In a robot reducer, one central pinion of 28 teeth, module 1 and 20° drives three gears on 42 mm centres, and each gear turns a crank at 600 rpm with up to 19 N m. From the gear's lower face, the crank offers a 10-tooth, module 1.5, 30° spline with 15.8 mm tips; circlips sit against the hub at 0 and 6 mm, the upper one reaching to radius 11.3, and the crank ends at 9.9 mm. The gear must sit on the crank without play. The reducer's discs already hold the three cranks in phase when the gears are pressed on, so the gears must be set by eye to mesh with the pinion, and a pocket of 34 mm radius surrounds each gear; the yearly need is 15,000, running in grease.

Centres of 42 mm and a 28-tooth pinion fix 56 teeth, 58 mm over the tips, which leaves 5 mm to the pocket wall. Peak tooth force is 19 / 0.028 = about 680 N. On a 9 mm face, with a form factor of 0.35, that is near 220 MPa, which carburised 16MnCr5 can bear.

The circlips allow a hub of only 6 mm. A recess 33.5 mm wide and 3 mm deep therefore sinks the upper clip into the gear and leaves room for pliers, while the teeth keep their full width.

The bore is broached 0.02 mm tight across a tooth, so its flanks centre the gear on the spline without play. A 2 mm dimple in the recess sets both broaching and hobbing. The gear fits the spline in ten positions, 36° or 5.6 teeth apart, so the dimple also guides assembly: on cranks held in phase, all three gears mesh with the pinion when their dimples point the same way. The blank is turned from bar; the teeth are hobbed and not ground.

The part in build123d (millimetres):

```python
"""Spur gear. A tooth gap and a tooth of the bore lie on +x; both are cut from the timing mark."""

import math
from build123d import *

MODULE = 1
PRESSURE_ANGLE = 20
GEAR_TEETH = 56
BACKLASH = 0.04  # off each wheel
GEAR_W = 9
GEAR_HUB_W = 6
GEAR_RECESS_D = 33.5
GEAR_RECESS_FILLET = 0.6
MARK_R, MARK_ANGLE = 12.5, 162  # timing mark over a spline tooth of the crank: the gears mesh when their three marks point the same way
MARK_D, MARK_DEPTH = 2, 0.3
SPLINE_TEETH = 10
SPLINE_MODULE = 1.5
SPLINE_ANGLE = 30
HUB_MINOR_D, HUB_MAJOR_D = 14.2, 16.2
HUB_PRESS = 0.02  # across a tooth: the hard gear is pressed onto the tough spline, whose flanks centre it without play
ON_FLOOR = (Align.CENTER, Align.CENTER, Align.MIN)
DRILL_POINT = 140


def polar(radius, angle):
    return radius * math.cos(math.radians(angle)), radius * math.sin(math.radians(angle))


MARK_SPOT = polar(MARK_R, MARK_ANGLE)


def section(*points):
    """Half section of a round piece, from (diameter, height) corners."""
    with BuildSketch(Plane.XZ) as sketch:
        Polygon(*[(d / 2, z) for d, z in points], align=None)
    return sketch.sketch


def turned(*points):
    with BuildPart() as body:
        revolve(section(*points), axis=Axis.Z)
    return body.part


def blind_hole(d, depth, drill_d, drill_depth, mouth, way):
    """Tapped or reamed hole with its drill point and countersink, from z = 0 upward (way 1) or downward (-1)."""
    point = drill_d / 2 / math.tan(math.radians(DRILL_POINT / 2))
    corners = [(0, 0), (d + 2 * mouth, 0), (d, mouth), (d, depth), (drill_d, depth), (drill_d, drill_depth), (0, drill_depth + point)]
    return turned(*[(across, way * z) for across, z in dict.fromkeys(corners)])


def arcs_at(body, z):
    return body.edges().filter_by(GeomType.CIRCLE).filter_by_position(Axis.Z, z - 0.01, z + 0.01)


def all_round(edges, count):
    """The face inside one tooth's edges, repeated round the axis."""
    return Face(Wire([edge.rotate(Axis.Z, 360 / count * k) for k in range(count) for edge in edges]))


def involute(teeth, module, angle, thinning, low_d, high_d):
    """Five points up the flank that bounds a tooth gap on +x; the tooth is thinner than half a pitch by thinning."""
    pressure = math.radians(angle)
    base = module * teeth / 2 * math.cos(pressure)
    at_base = (math.pi / 2 + thinning / module) / teeth - math.tan(pressure) + pressure
    low, high = (math.sqrt(max((d / 2 / base) ** 2 - 1, 0)) for d in (low_d, high_d))
    rolls = [low + (high - low) * k / 4 for k in range(5)]
    return [polar(base * math.hypot(1, roll), math.degrees(at_base + roll - math.atan(roll))) for roll in rolls]


def toothed(teeth, module, angle, thinning, root_d, tip_d):
    """Outline of involute teeth with flat roots and a gap on +x. Under the base circle the flanks are radial."""
    pitch = 360 / teeth
    across = lambda point: polar(math.hypot(*point), pitch - math.degrees(math.atan2(point[1], point[0])))
    flank = involute(teeth, module, angle, thinning, root_d, tip_d)
    foot = polar(root_d / 2, math.degrees(math.atan2(flank[0][1], flank[0][0])))
    with BuildLine() as tooth:
        ThreePointArc((foot[0], -foot[1]), (root_d / 2, 0), foot)
        for points in ([foot, *flank], [across(point) for point in (foot, *flank)]):
            if math.dist(foot, flank[0]) > 0.001:
                Line(*points[:2])
            ThreePointArc(*points[1:4])
            ThreePointArc(*points[3:])
        ThreePointArc(flank[-1], polar(tip_d / 2, pitch / 2), across(flank[-1]))
    return all_round(tooth.edges(), teeth)


def gear_outline(teeth):
    return toothed(teeth, MODULE, PRESSURE_ANGLE, BACKLASH, MODULE * (teeth - 2.5), MODULE * (teeth + 2))


def hub_outline():
    """Broached bore of the spur gear, with a tooth on +x."""
    return toothed(SPLINE_TEETH, SPLINE_MODULE, SPLINE_ANGLE, HUB_PRESS, HUB_MINOR_D, HUB_MAJOR_D)


with BuildPart() as gear:
    extrude(gear_outline(GEAR_TEETH), amount=GEAR_W, dir=(0, 0, 1))
    with Locations((0, 0, GEAR_HUB_W)):
        Cylinder(GEAR_RECESS_D / 2, GEAR_W - GEAR_HUB_W, align=ON_FLOOR, mode=Mode.SUBTRACT)
    fillet(arcs_at(gear, GEAR_HUB_W), GEAR_RECESS_FILLET)
    extrude(hub_outline(), amount=GEAR_HUB_W, dir=(0, 0, 1), mode=Mode.SUBTRACT)
    mark = blind_hole(MARK_D, MARK_DEPTH, MARK_D, MARK_DEPTH, 0, -1)
    with Locations((*MARK_SPOT, GEAR_HUB_W)):
        add(mark, mode=Mode.SUBTRACT)

result = gear.part
```
